A spring balancer on a palletizing robot is wrapped in two half covers of thin sheet, 118 × 214 mm inside with corners of 40 mm radius, and this part closes their open end round a moving yoke. The yoke slides in and out by 165 mm, stands 5.5 mm outside the covers' end at full stretch, with only its two 25.4 mm rods in the opening, measures at most 44 × 152 mm where it passes, and may brush the part when the arm shakes; each cover half is held to it by two M5 × 12 screws through its 118 mm-spaced side, 38 mm above and below the middle and 9.5 mm from the cover's end. It keeps out dust and splashes, carries no load but the covers' own, and 120 are needed a year.

If the yoke brushes the rim, neither its paint nor the rim should suffer, so I make the part from acetal, which slides on painted iron without grease.

The outline is the covers' inside shape, 118 × 214 mm with 40 mm corners, so it also stiffens the thin sheet where it ends. The opening is 54 × 164 mm with 20 mm corners. That leaves 5 mm beside the yoke and 6 mm above and below, enough for its sway while keeping most dust out. At full stretch the yoke's end stands 5.5 mm in front of the opening and still shades it, but the gaps grow to about 7 and 8 mm.

The plate is 19.05 mm thick because the screws enter its edge. An M5 hole in the middle of that edge has 7 mm of plastic on each side, and the 32 mm between edge and opening leaves ample depth for a thread of 13 mm. Outline and opening are milled on a router in one setting, and the four holes are tapped in a jig. A laser won't do: in acetal this thick it leaves a melted, sloping edge, can set it alight and frees formaldehyde. No mould is needed for so few.

The part in build123d (millimetres):

```python
"""Cover mouth. Closes the cover round the yoke, which slides through it."""

import math
from collections import namedtuple
from build123d import *

PITCH = {3: 0.5, 4: 0.7, 5: 0.8, 6: 1, 8: 1.25, 10: 1.5, 12: 1.75, 16: 2, 20: 2.5, 24: 3}
TAP_DRILL = {3: 2.5, 4: 3.3, 5: 4.2, 6: 5, 8: 6.8, 10: 8.5, 12: 10.2, 16: 14, 20: 17.5, 24: 21}
X, Y, Z = Vector(1, 0, 0), Vector(0, 1, 0), Vector(0, 0, 1)
Eye = namedtuple("Eye", "x y r")  # a circle that an outline wraps


def at(point, out, x=None):
    """A place whose z points out."""
    out = Vector(out)
    return Location(Plane(Vector(point), x_dir=x if x is not None else (Y if abs(out.X) > 0.99 else X - out * out.X), z_dir=out))


def oblong(u0, u1, v0, v1, r=0):
    return [(u0, v0, r), (u1, v0, r), (u1, v1, r), (u0, v1, r)]


BLOCK_W = 118
BLOCK_H = 214
COVER_R = 40
MOUTH_T = 19.05
MOUTH_SCREWS = (-38, 38)


def tangents(circles):
    """The straight runs round circles (x, y, r), counter-clockwise; r is negative in a hollow."""
    runs = []
    for (x0, y0, r0), (x1, y1, r1) in zip(circles, circles[1:] + circles[:1]):
        way = math.atan2(y1 - y0, x1 - x0) - math.asin((r1 - r0) / math.hypot(x1 - x0, y1 - y0))
        out = Vector(math.sin(way), -math.cos(way))
        runs.append((Vector(x0, y0) + out * r0, Vector(x1, y1) + out * r1))
    return runs


def outline(corners, plane=Plane.XY, inset=0):
    """A face from corners (x, y) or (x, y, radius) and eyes."""
    if sum(a[0] * b[1] - a[1] * b[0] for a, b in zip(corners, [*corners[1:], corners[0]])) < 0:
        corners = corners[::-1]
    runs = tangents([tuple(c) if isinstance(c, Eye) else (c[0], c[1], 0) for c in corners])
    circles = []
    for k, c in enumerate(corners):
        a, b = ((end - start).normalized() for start, end in (runs[k - 1], runs[k]))
        r = math.copysign(c[2], a.cross(b).Z) if len(c) > 2 else 0
        centre = Vector(c[0], c[1]) + Vector(-a.Y - b.Y, a.X + b.X) * ((r or inset) / (1 + a.dot(b) + 1e-12))
        circles.append((c.x, c.y, c.r - inset) if isinstance(c, Eye) else (centre.X, centre.Y, r - inset if r else 0))
    runs, edges = tangents(circles), []
    for k, (x, y, r) in enumerate(circles):
        if r:
            edges.append(Edge.make_tangent_arc(runs[k - 1][1], runs[k - 1][1] - runs[k - 1][0], runs[k][0]))
        edges.append(Edge.make_line(*runs[k]))
    return Face(Wire(edges)).moved(Location(plane))


def revolved(profile, place=Location()):
    """A round body from corners (radius, z) or (radius, z, rounding)."""
    section = outline(profile, Plane.XZ) if any(len(c) > 2 for c in profile) else Face(Wire.make_polygon([(r, 0, z) for r, z in profile]))
    return Solid.revolve(section, 360, Axis.Z).moved(place)


def cut(places, *steps, lead=0):
    """Holes of steps (diameter, depth), down from each place."""
    profile, top = [(0, 0)], 0
    for d, depth in steps:
        profile += [(d / 2 + lead, 0), (d / 2, -lead)] if lead and not top else [(d / 2, -top)]
        profile.append((d / 2, -depth))
        top = depth
    add([revolved(profile + [(0, -top)], place) for place in places], mode=Mode.SUBTRACT)


def tapped(places, m, depth=None):
    depth = depth or 2 * m
    cut(places, (m, depth), (TAP_DRILL[m], depth + 3 * PITCH[m]))


BLOCK_OUTLINE = oblong(-BLOCK_W / 2, BLOCK_W / 2, -BLOCK_H / 2, BLOCK_H / 2, COVER_R)

with BuildPart() as part:
    extrude(outline(BLOCK_OUTLINE), MOUTH_T, dir=Z)
    extrude(outline(oblong(-27, 27, -82, 82, 20)), MOUTH_T, dir=Z, mode=Mode.SUBTRACT)
    tapped([at((way * BLOCK_W / 2, v, MOUTH_T / 2), X * way) for v in MOUTH_SCREWS for way in (-1, 1)], 5, 13)

result = part.part
```
